This member ties the two side frames of a robot's body together at the back, once along the top edge and once along the bottom: two per robot, ten a year. The body's rear corner line is the datum. The side frames leave a gap of exactly 255 mm between their edges, both in the rear plane and in the top or bottom plane. Their edges are 30 mm wide and 1.5 mm thick in each plane, and this part continues both.

A perforated panel lies behind the rear plane, 1.5 mm in. A vertical steel strip, 40 mm wide, is joined across the outside at mid-length, overlapping the rear plane by 28 mm. It carries the pin of the suspension link, which puts up to 70 N up or down on each rail. It is outdoors, in dust and splash.

Two planes meet along this edge and both have to be continued, so I fold a 30 x 30 mm angle from 1.5 mm S235. Laser cutting and one fold suit ten a year, and mild steel welds readily to the frames, the panel and the strip. The ends are plain and square, since the rail simply butts between the frame edges at 255 mm.

The strip loads it at mid-span. Taken as a simple beam, 70 N x 255 mm / 4 gives 4.5 N m. Each leg has eleven 12 x 7 mm slots at 20 mm pitch, alternately lengthwise and crosswise. Through a crosswise pair the section modulus is about 190 mm³, so the stress is about 24 MPa, a tenth of the yield strength. The slots keep clear of the welded ends. Powder coat goes on after welding.

The part in CadQuery (millimetres):

```python
"""Rear rail."""

import cadquery as cq

BODY_W = 315
FLANGE, ANGLE_T, ANGLE_R = 30, 1.5, 1.5
SLOT_L, SLOT_W, SLOT_PITCH, SLOT_LINE = 12, 7, 20, 19
CROSS_L = BODY_W - 2 * FLANGE

root = ANGLE_R + ANGLE_T
first = CROSS_L / 2 % SLOT_PITCH
land = SLOT_L / 2 + 4
stations = [(first + k * SLOT_PITCH, 90 * (k % 2)) for k in range(int(CROSS_L / SLOT_PITCH) + 1)]
slots = [(u, turn) for u, turn in stations if land <= u <= CROSS_L - land]

angle = (
    cq.Workplane("YZ")
    .moveTo(root, 0)
    .lineTo(FLANGE, 0)
    .lineTo(FLANGE, ANGLE_T)
    .lineTo(root, ANGLE_T)
    .tangentArcPoint((ANGLE_T, root), relative=False)
    .lineTo(ANGLE_T, FLANGE)
    .lineTo(0, FLANGE)
    .lineTo(0, root)
    .tangentArcPoint((root, 0), relative=False)
    .close()
    .extrude(CROSS_L)
)

# The slots lie along and across the angle in turn, alike in both flanges.
for turn in (0, 90):
    points = [(u, SLOT_LINE) for u, t in slots if t == turn]
    face_slots = cq.Workplane("XY").pushPoints(points).slot2D(SLOT_L, SLOT_W, turn).extrude(ANGLE_T)
    web_slots = cq.Workplane("XZ").pushPoints(points).slot2D(SLOT_L, SLOT_W, turn).extrude(-ANGLE_T)
    angle = angle.cut(face_slots).cut(web_slots)

result = angle
```
